This part joins a planetary reducer to its motor, seals off the grease and holds the rotor's front bearing. Zero is the reducer barrel's rear face; plus is toward the motor.

- Barrel: 53 mm bore to a shoulder at -11; four radial M4 screws at -7, every 90° from the side. An O-ring, 49 x 1.5 mm, needs 1.15 mm before the shoulder.
- Turning gears: 40.8 mm across to -11.1, 36 mm to -9.1, floating 0.5 mm.
- Seal 15 x 25 x 5 from -7.3. Bearing 35 x 11 from -1, a bore circlip behind it, a 21.5 mm shaft circlip before it.
- Motor housing: 60 mm square, 53 mm bore, from +8; four M3 screws at ±16 sideways, ±25.5 up. Windings start at +14.5.
- Driver: two M3 screws into one side, at +3.5, ±16.5 up.
- M5 bolts, heads 8.5 mm, pass the corners on a 70 mm circle.

Motor torque: 3.8 N m. 3,000 a year.

Everything that must run true here is round and on one axis, so I turn the part from 6061, then mill the square outline and paint the outside. The loads are small; the fits decide.

The front spigot is 52.97 mm and steps down to 49 mm at -9.85, where the O-ring sits. Inside, a 42 mm mouth and a 37 mm recess clear the turning gears. The seal enters from the front and the bearing from behind. Between them stands a 1.3 mm web with a 23 mm hole, which clears the shaft's circlip and stops the bearing.

The bearing seat is 0.01 mm tight. It needs more length than the 8 mm plate has, so a 42 mm boss carries it back to +13.5, 1 mm short of the windings. A 2.5 mm register centres the housing.

The corners are grooved to 4.75 mm radius about the M5 bolts, so their heads pass. The M3 threads are 5.3 mm deep and stay blind.

The model, in CadQuery:

```python
"""Adapter. Closes the reducer and is the motor's front shield."""

import math
import cadquery as cq

SLIP = 0.03
SEAT_TIGHT = 0.01
LEAD = 0.5
EDGE = 0.3
PITCH = {2.5: 0.45, 3: 0.5, 4: 0.7, 5: 0.8}
FRONT_BEARING = (15, 35, 11)
SEAL_OD, SEAL_W = 25, 5  # lip seal 15 x 25 x 5
BORE_CLIP = (37, 1.5, 1.6)
O_RING_BORE = 49
O_RING_ROOM = 1.15
FRAME = 60
BOLT_CIRCLE = 70
ADAPTER_Y = 65
HOUSING_Y = 73
END_Y = 164
FLAT_W = 40
CORNER_R = 1.5
FLUTE_AT, FLUTE_R, FLUTE_DEPTH = 15.5, 4.5, 0.3  # along the edges of the motor's top and bottom
BOLT_OFFSET = BOLT_CIRCLE / 2 * math.cos(math.radians(45))
SPIGOT_D, SPIGOT_L, SPIGOT_BORE_L = 53, 10.8, 11
SEAL_STEP = SPIGOT_BORE_L - O_RING_ROOM
BARREL_SCREW_AT = 7
BARREL_SCREW_ANGLES = (0, 90, 180, 270)
BARREL_THREAD_L = 5.7
RECESS_D, RECESS_Y, SEAL_Y, SEAL_WEB_D, WASHER_ROOM_D, WASHER_ROOM_L = 37, 57, 57.7, 23, 42, 0.8
FRONT_BEARING_Y = 64
BOSS_END_Y = 78.5
FRONT_BOSS_D = 42
REGISTER_L = 2.5
TIE_SCREWS = [(u * 16, v * 25.5) for u in (-1, 1) for v in (-1, 1)]
TIE_THREAD_L = 5.3
DRIVER_L = 104
DRIVER_Y = END_Y - DRIVER_L / 2
BASE_SCREWS = [(x, y) for x in (-43.5, 16.5) for y in (-16.5, 16.5)]  # into the adapter and the housing


def polar(radius, angle):
    return radius * math.cos(math.radians(angle)), radius * math.sin(math.radians(angle))


def radial(radius, angle, z):
    """A place on a cylinder about z, looking outward."""
    return cq.Plane(origin=(*polar(radius, angle), z), xDir=(0, 0, 1), normal=(*polar(1, angle), 0))


def half_section(outside, inside):
    """Half the section of a turned piece, from its outside and its bore."""
    return cq.Workplane("XZ").polyline([(d / 2, z) for d, z in outside + inside[::-1]]).close()


def land(d, start, end, front=0.0, back=0.0):
    """One diameter of a turned outline with its chamfers; they are negative in a bore."""
    first = [(d - 2 * front, start), (d, start + abs(front))] if front else [(d, start)]
    return first + ([(d, end - abs(back)), (d - 2 * back, end)] if back else [(d, end)])


def drill_depth(d, thread):
    return thread + 1.5 * PITCH[d] + 0.05


def tapped_hole(d, thread):
    """A tapped hole with its drill point, going down from z = 0."""
    drill, depth = d - PITCH[d], drill_depth(d, thread)
    outside = land(drill, -depth, -thread) + land(d, -thread, 0)
    return half_section(outside, [(0, -depth - 0.3 * drill), (0, 0)]).revolve(360, (0, 0, 0), (0, 1, 0)).val()


def motor_frame(flat, z, length):
    """The square frame, its corners grooved about the flange bolts."""
    base = cq.Workplane("XY", origin=(0, 0, z))
    grooves = (
        base.rarray(2 * FRAME, 2 * FRAME, 2, 2)
        .rect(2 * FRAME - flat, 2 * FRAME - flat)
        .extrude(length)
        .edges("|Z")
        .fillet(BOLT_OFFSET - flat / 2)
    )
    return (
        base.rect(FRAME, FRAME)
        .extrude(length)
        .cut(grooves)
        .edges("|Z")
        .filter(lambda e: max(abs(e.Center().x), abs(e.Center().y)) > FRAME / 2 - 0.01)
        .fillet(CORNER_R)
    )


def fluted_frame(z, length):
    flutes = (
        cq.Workplane("XY", origin=(0, 0, z))
        .rarray(2 * FLUTE_AT, FRAME + 2 * (FLUTE_R - FLUTE_DEPTH), 2, 2)
        .circle(FLUTE_R)
        .extrude(length)
    )
    return motor_frame(FLAT_W, z, length).cut(flutes)


ADAPTER_T, ADAPTER_END = HOUSING_Y - ADAPTER_Y, BOSS_END_Y - ADAPTER_Y
ADAPTER_BLANK_D = 73
ADAPTER_OUTSIDE = (land(O_RING_BORE, -SPIGOT_L, -SEAL_STEP) + land(SPIGOT_D - SLIP, -SEAL_STEP, 0, EDGE) + land(ADAPTER_BLANK_D, 0, ADAPTER_T)
                   + land(SPIGOT_D - SLIP, ADAPTER_T, ADAPTER_T + REGISTER_L, 0, LEAD) + land(FRONT_BOSS_D, ADAPTER_T + REGISTER_L, ADAPTER_END, 0, EDGE))
ADAPTER_FRONT_BORE = (land(WASHER_ROOM_D, -SPIGOT_L, WASHER_ROOM_L - SPIGOT_L) + land(RECESS_D, WASHER_ROOM_L - SPIGOT_L, RECESS_Y - ADAPTER_Y, -LEAD)
                      + land(SEAL_OD, RECESS_Y - ADAPTER_Y, SEAL_Y + SEAL_W - ADAPTER_Y, -LEAD))
ADAPTER_BORE = (ADAPTER_FRONT_BORE + land(SEAL_WEB_D, SEAL_Y + SEAL_W - ADAPTER_Y, FRONT_BEARING_Y - ADAPTER_Y)
                + land(FRONT_BEARING[1] - SEAT_TIGHT, FRONT_BEARING_Y - ADAPTER_Y, ADAPTER_END, 0, -LEAD))
BORE_CLIP_Y = FRONT_BEARING_Y + FRONT_BEARING[2]


def side_holes(start, end):
    """Where the driver's screws enter the piece that lies between two stations."""
    return [(-FRAME / 2, y, DRIVER_Y + x - start) for x, y in BASE_SCREWS if start < DRIVER_Y + x < end]


clip_groove = (
    cq.Workplane("XY", origin=(0, 0, BORE_CLIP_Y - ADAPTER_Y))
    .circle(BORE_CLIP[0] / 2)
    .extrude(BORE_CLIP[2])
)

adapter = (
    half_section(ADAPTER_OUTSIDE, ADAPTER_BORE)
    .revolve(360, (0, 0, 0), (0, 1, 0))
    .intersect(fluted_frame(-SPIGOT_L, SPIGOT_L + ADAPTER_END))
    .cut(clip_groove)
)

barrel_hole = tapped_hole(4, BARREL_THREAD_L)
for a in BARREL_SCREW_ANGLES:
    adapter = adapter.cut(barrel_hole.moved(cq.Location(radial(SPIGOT_D / 2, a, -BARREL_SCREW_AT))))

tie_hole = tapped_hole(3, TIE_THREAD_L)
tie_places = [cq.Plane(origin=(*p, ADAPTER_T)) for p in TIE_SCREWS]
side_places = [cq.Plane(origin=p, xDir=(0, 1, 0), normal=(-1, 0, 0)) for p in side_holes(ADAPTER_Y, HOUSING_Y)]
for place in tie_places + side_places:
    adapter = adapter.cut(tie_hole.moved(cq.Location(place)))

result = adapter
```
